- Four of these hold a glass shelf in a bathroom cabinet: 40,000 a year.
- The glass is nominally 8 mm thick, in fact 7.7 to 8.3 mm. Its end stands 5.5 mm from the cabinet's side.
- The shelf slides in from the front, must then be held firmly, and has to come out again for washing.
- Glass may not touch bare metal.
- The side is 15 mm board with a pilot, 2.5 mm wide and 12 mm deep, level with the middle of the glass.
- The whole 50 N shelf load may rest on one corner.
- Users tighten it by hand, and overtightening must not break it.
- Steam, splashes and cleaning agents.

Holding glass of varying thickness calls for an adjustable jaw. The clamp is a C with an M4 nylon screw in its lower jaw. The glass lies on the screw's flat 10 mm head and is pressed against a 1 mm soft pad above. The jaws are 11 mm apart at the web. Less the pad and the 1.2 mm head, 8.8 mm remains, so the thickest glass slides in freely.

At this volume it is a zinc die casting, chrome plated, with 1 degree of draft and a rounded nose. The M4 thread is cut afterwards. A countersunk wood screw holds the 4 mm web to the side, and the glass clears the web by 1.5 mm.

The nylon screw is the fuse. It should give way at about 0.3 Nm, or 340 N. The web, weakened by its countersink, then sees about 340 × 8.5 / 24 + 340 / 36 = 130 MPa, against a yield of about 220 MPa. This needs a test.

The model, in FreeCAD:

```python
"""Shelf clamp."""

import FreeCAD as App
import Part
from FreeCAD import Vector
from math import cos, radians, sin, tan

CLAMP_REACH, CLAMP_WIDTH, CLAMP_WEB = 16, 16, 4
CLAMP_TOP, CLAMP_BOTTOM = 7.7, -9.5
JAW_TOP, JAW_BOTTOM = 4.7, -6.3  # with the screw backed off, the thickest glass slides in clear of the pad
CLAMP_SCREW_X = 10.5
DRAFT = 1
M4 = 4
WOOD_CLEAR = 3.8
WOOD_HEAD = 7


def clamp_casting():
    """The shelf clamp as it leaves the die, its back at x = 0."""
    taper = tan(radians(DRAFT))
    nose_x = CLAMP_REACH - CLAMP_WIDTH / 2
    nose_y = CLAMP_WIDTH / 2 - nose_x * taper
    # the nose arc runs tangent to both drafted sides
    nose_radius = nose_y / cos(radians(DRAFT))
    nose_tip = nose_x + nose_radius * (1 - sin(radians(DRAFT)))
    back_left = Vector(0, CLAMP_WIDTH / 2, CLAMP_BOTTOM)
    nose_left = Vector(nose_x, nose_y, CLAMP_BOTTOM)
    nose_right = Vector(nose_x, -nose_y, CLAMP_BOTTOM)
    back_right = Vector(0, -CLAMP_WIDTH / 2, CLAMP_BOTTOM)
    wire = Part.Wire([
        Part.LineSegment(back_left, nose_left).toShape(),
        Part.Arc(nose_left, Vector(nose_tip, 0, CLAMP_BOTTOM), nose_right).toShape(),
        Part.LineSegment(nose_right, back_right).toShape(),
        Part.LineSegment(back_right, back_left).toShape(),
    ])
    outline = Part.Face(wire).extrude(Vector(0, 0, CLAMP_TOP - CLAMP_BOTTOM))

    end = CLAMP_REACH + 1
    outside, inside = end * taper, (end - CLAMP_WEB) * taper
    points = [
        (0, CLAMP_BOTTOM), (end, CLAMP_BOTTOM + outside), (end, JAW_BOTTOM - inside), (CLAMP_WEB, JAW_BOTTOM),
        (CLAMP_WEB, JAW_TOP), (end, JAW_TOP + inside), (end, CLAMP_TOP - outside), (0, CLAMP_TOP),
        (0, CLAMP_BOTTOM),
    ]
    polygon = Part.makePolygon([Vector(x, -CLAMP_WIDTH, z) for x, z in points])
    profile = Part.Face(polygon).extrude(Vector(0, 2 * CLAMP_WIDTH, 0))
    casting = outline.common(profile)

    # inner corners, where the jaws meet the web
    corners = [
        e for e in casting.Edges
        if abs(e.BoundBox.XMin - CLAMP_WEB) < 0.01
        and abs(e.BoundBox.XMax - CLAMP_WEB) < 0.01
        and e.BoundBox.ZLength < 0.01
    ]
    casting = casting.makeFillet(0.5, corners)

    # rims of the top and bottom faces, all but the back edges
    bottom = min(casting.Faces, key=lambda f: f.CenterOfMass.z)
    top = max(casting.Faces, key=lambda f: f.CenterOfMass.z)
    rims = [e for e in bottom.Edges + top.Edges if e.BoundBox.XMax > 0.01]
    casting = casting.makeFillet(1, rims)

    web_front = Vector(CLAMP_WEB, 0, 0)
    bore = Part.makeCylinder(WOOD_CLEAR / 2, CLAMP_WEB, web_front, Vector(-1, 0, 0))
    # 90 degree countersink, as deep as its radius
    head = Part.makeCone(WOOD_HEAD / 2, 0, WOOD_HEAD / 2, web_front, Vector(-1, 0, 0))
    return casting.cut(bore.fuse(head))


screw_hole = Part.makeCylinder(M4 / 2, -CLAMP_BOTTOM, Vector(CLAMP_SCREW_X, 0, CLAMP_BOTTOM))
clamp = clamp_casting().cut(screw_hole)

result = clamp
Part.show(result)
```
